Two lengths of 12 mm steel rod meet inside a robot's forearm and must turn as one. The rear rod stays put for life; the front one is drawn out along the axis each time the wrist is exchanged, and slid back by feel.

- Rod ends: ground to 11.96 mm, 2 mm apart when fitted. The rear rod ends 17 mm in front of the thrust bearing.
- Each has a parallel key, 4 mm wide, 10 mm long with round ends, standing 1.5 mm proud. The two keys lie in line, and each starts 3 mm from its rod's end.
- The joint spins inside a Ø22 bore, between a thrust bearing and a collar 38 mm apart. Its rear face runs against the thrust bearing, which keeps the rear rod from sliding back.
- Torque peaks at 6 Nm, in both directions, at about 5,000 rpm.

It runs in the dry, closed tube. We need 400 a year.

The Ø22 bore leaves no room for clamps or flanges, so a plain keyed sleeve does the work. At Ø20 it has 1 mm of air all round, and at 36 mm long it leaves 2 mm to the collar. Each rod enters by 17 mm, enough to cover its key.

At the rod's surface, 6 Nm makes 1,000 N. The key's straight 6 mm by 1.5 mm of height then bears with about 110 MPa, back and forth. Tempered 42CrMo4 stands that without the keyway beating out, and the sleeve still has 2.2 mm of wall over the keyway.

The sleeve is turned, then one keyway is broached from end to end, which keeps both keys in line by itself. The bore is ground to 12 mm, so the rods slip in with 0.04 mm of play and still run true at speed. Retaining compound fixes the rear rod, and chamfers lead the front one in.

The model, in CadQuery:

```python
"""Rod coupling."""

import cadquery as cq

KEYS = {12: (4, 2.5, 1.5), 16: (5, 3, 2), 22: (6, 3.5, 2.5), 25: (6, 2.5, 1.5), 32: (10, 5, 3), 35: (6, 2.5, 1.5), 45: (8, 3, 2)}  # DIN 6885: width, sunk, proud
KEY_PLAY = 0.3
LEAD_IN = 0.5

ROD = (0, 12)
ROD_COUPLING = (ROD[1], 20, 36)


def keyway(bore, start, end):
    width, _, proud = KEYS[bore]
    return (
        cq.Workplane("XY", origin=(0, 0, start))
        .box(bore / 2 + proud + KEY_PLAY, width, end - start, centered=(False, True, False))
    )


def keyed_sleeve(bore, outside, width):
    return (
        cq.Workplane("XY")
        .circle(outside / 2)
        .circle(bore / 2)
        .extrude(width)
        .edges("%CIRCLE")
        .chamfer(LEAD_IN)
        .cut(keyway(bore, 0, width))
    )


result = keyed_sleeve(*ROD_COUPLING)
```
